Under each foot of the walking machine we want a soft layer along both long sides, between the metal frame and the tread pads.

The frame's flat underside is 229 mm wide and 274 mm long, with 26 mm corner radii. Each strip carries two pads, one near the toe and one near the heel, each 58 mm across the foot and 62 mm along it.

Between the strips, four screw holes in the frame must stay open for a key. The nearest hole edge is 72 mm from the foot's inner side, and 111 mm from its outer side.

The underside also has four round openings of 34 mm, one under each of the foot's rubber mounts. Through them a pin spanner holds the mount's sleeve while its screw is tightened, and the sleeve comes out that way. They begin 30 mm from the inner side, and 69 mm from the outer side.

With the machine on its toes, one pad can take the full 1,670 N. Floors are indoors and dry. Left and right feet are mirror images, and the workshop would like to stock a single part. Four strips a year.

The pad sets the width: 66 mm gives a 58 mm pad 4 mm of rubber on each side. The key holes begin 72 mm in from the inner edge, so even a strip of 66 mm all along would leave them free by about 6 mm.

On the outer side such a strip would clear the mount openings by 3 mm. On the inner side it would cover two of them completely, and to retighten or change one of those mounts it would have to be peeled off and a new one glued on. So over the middle 162 mm of its length I cut the strip back to 29 mm wide. That leaves all four openings free, by 1 mm at the tightest.

One pad is still in the way. The inner opening near the heel ends 57 mm from the frame's heel end, so a 62 mm pad reaches over it and would bar the sleeve. I ask the pad's designer to have each pad trimmed flush with the strip's recess once it is glued on. That takes off a corner up to 8 mm deep, some 120 mm², and the pad still measures 58 by 62 mm overall. Then spanner and sleeve pass with strips and pads in place.

The strip runs the full 274 mm. Its two outer corners follow the frame's 26 mm radius, and the inner ones get 8 mm so that they don't start to peel. Because toe end and heel end are alike, the same strip turned round fits the other side, and both feet too.

I choose natural rubber, 6 mm thick. The full 1,670 N on one trimmed pad, some 3,060 mm², is about 0.55 MPa, which it bears without trouble, and it glues well to metal and to the pads.

A flat outline in four copies is laser-cut from sheet; a mould would never pay.

The part in CadQuery (millimetres):

```python
"""Sole strip."""

import cadquery as cq

FOOT_IN = -95
FOOT_TOE = -152
FOOT_HEEL = 122
FOOT_R = 26
SOLE_T = 6
SOLE_W = 66
SOLE_GAP = 1  # round the mount openings
MOUNT_AT = 48
MOUNT_D = 30
MOUNT_PLAY = 2


def make_sole_strip():
    long, r = (FOOT_HEEL - FOOT_TOE) / 2, MOUNT_D / 2 + MOUNT_PLAY + SOLE_GAP
    # The recess leaves the inner mounts' openings free; it is alike toward toe and heel, so that one strip fits everywhere
    waist, end = -FOOT_IN - MOUNT_AT - r, MOUNT_AT - (FOOT_HEEL + FOOT_TOE) / 2 + r
    return (
        cq.Workplane("XY")
        .polyline([(-SOLE_W, -long), (0, -long), (0, long), (-SOLE_W, long),
                   (-SOLE_W, end), (-waist, end), (-waist, -end), (-SOLE_W, -end)])
        .close()
        .extrude(SOLE_T)
        .edges("|Z").edges(">>X[1]").fillet(r)
        .edges("|Z").edges(">X").fillet(FOOT_R)
        .edges("|Z").edges("<X").fillet(8)
    )


result = make_sole_strip()
```
